We need the palm-side half of a hollow forearm that stands on a table, indoors, five a year. Datum: the arm's upright axis at table level, x sideways, y to the back, z up, in mm.

The back half meets it at y = 0 and is 68 wide at the table, 77 at z 60 and 64 at the wrist. It brings six pilots, 6.4 x 1.5, with M3 screws reaching y = -6.5, at x ±29.5 for z 34 and 88, and x ±25.5 for z 160. The wrist ring's oval spigot, 57 x 41, enters down to z 170. It has a V groove 2 deep at z 176, and must be locked in. The ring's shoulder, above this half, crosses the axis at z 186 and falls 4 degrees toward the front and 4 toward +x.

Five 6 mm tubes, already connected, leave forward within 22 of the middle and below z 43. The arm weighs 400 g, centred near the axis, and holds 100 g about 80 in front. A 6 mm cord must pass through the foot to tie it down.

The tubes are connected before this half goes on, so their exit can't be a closed hole. I cut an arch 46 mm high, open to the table. What remains are two legs that touch the table 37 mm before the axis. The object's 0.98 N x 43 mm = 42 N mm tips over them, against about 3.9 N x 37 mm = 145 N mm from the arm.

At five a year it is printed in PLA, upright, with a brim for the legs and supports under the arch. The wall is 2 mm and thickens below z 40, beside the arch, to 3 at the table; round the 7 mm cord holes it is about 2.5. The screw bosses grow from it on 45 degree slopes, so they need no support.

Each boss has a recess and a 4 mm hole for a heat-set insert. The first recess fits its pilot with 0.2 mm a side and the others have 0.5, so print errors don't add up. The wall stops 0.25 mm short of the joint plane, so only the bosses touch. A rib inside the top lies in the ring's groove and locks it in.

The part in build123d (millimetres):

```python
"""Forearm front."""

import math
from functools import cache
from build123d import *

UP = (Align.CENTER, Align.CENTER, Align.MIN)
DOWN = (Align.CENTER, Align.CENTER, Align.MAX)
PLAY = 0.2  # a side, between printed pieces
INSERT_D = 4
INSERT_HOLE_DEPTH = 7
BOSS_D = 9.5
FOREARM = [(0, 34, 45), (20, 35.5, 44), (40, 37.5, 42.5), (60, 38.5, 41), (80, 38, 38.5), (100, 36.5, 35), (120, 34, 30), (140, 33, 27), (160, 33, 25.5), (176, 32.5, 24.5), (192, 31.5, 23.5)]
FOREARM_WALL, FOOT_WALL, WALL_TAPER_H = 2, 3, 40  # the wall thickens toward the arch and the strap holes
SEAM = 0.5
ARCH = [(-20, 29, 34, 6), (-48, 45, 48, 16)]  # flares toward the front: y, width at the foot and at the top, corner radius
ARCH_H = 46  # open to the table, so that the front half goes on over the tubes; its legs stand 37 before the axis, on the side of the grasp
STRAP_HOLE_D, STRAP_HOLE_Y, STRAP_HOLE_Z = 7, -8, 19
PRY_NOTCH, PRY_Z = 2.5, 78
SCREW_ROWS = [(29.5, 34, 16), (29.5, 88, 14.5), (25.5, 160, 10)]  # half distance, height, and a value that only the back half uses
FOREARM_SCREWS = [(side * x, z) for x, z, _ in SCREW_ROWS for side in (-1, 1)]
PILOT_D, PILOT_H, PILOT_FLOAT = 6.4, 1.5, 0.5  # the back half's first pilot fits, and the others float
WRIST_Z, WRIST_SLANT = 186, (4, 4, 0)
RING_TOP, RING_FOOT = 195, 170
RING_SPIGOT = (28.5, 20.5)  # half width and depth
RIB_Z, RIB_DEPTH, RIB_LAND = 176, 2, 1.5


def from_back(x, y, z):
    """A place on a screw's axis, with its z toward the back of the arm."""
    return Location((x, y, z), (-90, 0, 0))


def pilot_holes(faces):
    """In each boss's face: the recess for the other half's pilot, and under it the insert's hole."""
    with BuildPart() as holes:
        for k, face in enumerate(faces):
            with Locations(face):
                Cylinder(PILOT_D / 2 + (PILOT_FLOAT if k else PLAY), PILOT_H, align=DOWN)
                Cylinder(INSERT_D / 2, PILOT_H + INSERT_HOLE_DEPTH, align=DOWN)
    return holes.part


def oval(rows, less=0):
    """A smooth body through level ellipses: height, half width, half depth."""
    with BuildPart() as body:
        for z, wide, deep in rows:
            with BuildSketch(Plane.XY.offset(z)):
                Ellipse(wide - less, deep - less)
        loft()
    return body.part


def wrist_seam(lift=0):
    return Location((0, 0, WRIST_Z + lift), WRIST_SLANT)


def ring_spigot(grow=0, top=RING_TOP):
    """The ring's oval spigot, with the V groove that the forearm's rib lies in."""
    wide, deep = (size + grow for size in RING_SPIGOT)
    steps = [(RING_FOOT - grow, 0), (RIB_Z - RIB_LAND / 2 - RIB_DEPTH, 0), (RIB_Z - RIB_LAND / 2, RIB_DEPTH), (RIB_Z + RIB_LAND / 2, RIB_DEPTH), (RIB_Z + RIB_LAND / 2 + RIB_DEPTH, 0), (top, 0)]
    with BuildPart() as spigot:
        for z, less in steps:
            with BuildSketch(Plane.XY.offset(z)):
                Ellipse(wide - less, deep - less)
        loft(ruled=True)
    return spigot.part


@cache
def forearm_shell():
    """Both halves of the forearm as one wall, with the seat for the wrist ring."""
    thicker = [(FOOT_WALL - FOREARM_WALL) * max(1 - z / WALL_TAPER_H, 0) for z, _, _ in FOREARM]
    with BuildPart() as room:
        add(oval([(z, wide - more, deep - more) for (z, wide, deep), more in zip(FOREARM, thicker)], FOREARM_WALL))
        for z, more in ((RING_FOOT - PLAY / 2, PLAY / 2), (0, RING_FOOT / 2)):  # a slope leads in under the ring's seat
            with BuildSketch(Plane.XY.offset(z)):
                Ellipse(*(size + more for size in RING_SPIGOT))
        loft(ruled=True, mode=Mode.INTERSECT)
    with BuildPart() as shell:
        add(oval(FOREARM))
        add(room.part, mode=Mode.SUBTRACT)
        add(ring_spigot(grow=PLAY / 2), mode=Mode.SUBTRACT)
        with Locations(wrist_seam(-PLAY)):
            Box(100, 100, 40, align=UP, mode=Mode.SUBTRACT)
        with Locations(*[Location((x, 0, PRY_Z), (45, 0, 0)) for x in (-FOREARM[4][1], FOREARM[4][1])]):
            Box(PRY_NOTCH, PRY_NOTCH, PRY_NOTCH, mode=Mode.SUBTRACT)
    return shell.part


def forearm_bosses(side):
    """Screw bosses on that side of the seam, each on a 45 degree corbel from the wall."""
    with BuildPart() as bosses:
        for x, z in FOREARM_SCREWS:
            out, half = math.copysign(1, x), BOSS_D / 2
            with BuildSketch(Plane.XZ):
                with Locations((x, z)):
                    Circle(half)
                    corner = (-out * half / math.sqrt(2), -half / math.sqrt(2))
                    points = [corner, (corner[0] + out * 15, corner[1] - 15), (corner[0] + out * 15, half), (0, half)]
                    Polygon(*points[:: int(out)], align=None)
            extrude(amount=-side * 40)
        add(oval(FOREARM, FOREARM_WALL / 2), mode=Mode.INTERSECT)
    return bosses.part


def forearm_half(side):
    with BuildPart() as half:
        add(forearm_shell())
        with Locations((0, side * (SEAM / 2 + 25), 0)):
            Box(100, 50, 400, mode=Mode.INTERSECT)
        add(forearm_bosses(side))
    return half.part


with BuildPart() as front:
    add(forearm_half(-1))
    for y, foot, top, corner in ARCH:  # the tubes leave here
        with BuildSketch(Plane.XZ.offset(-y)) as arch:
            Polygon((-foot / 2, 0), (foot / 2, 0), (top / 2, ARCH_H), (-top / 2, ARCH_H), align=None)
            fillet(arch.vertices().group_by(Axis.Y)[-1], corner)
    loft(ruled=True, mode=Mode.SUBTRACT)
    with Locations(Location((0, STRAP_HOLE_Y, STRAP_HOLE_Z), (0, 90, 0))):
        Cylinder(STRAP_HOLE_D / 2, 100, mode=Mode.SUBTRACT)
    add(pilot_holes([from_back(x, 0, z) for x, z in FOREARM_SCREWS]), mode=Mode.SUBTRACT)

result = front.part
```
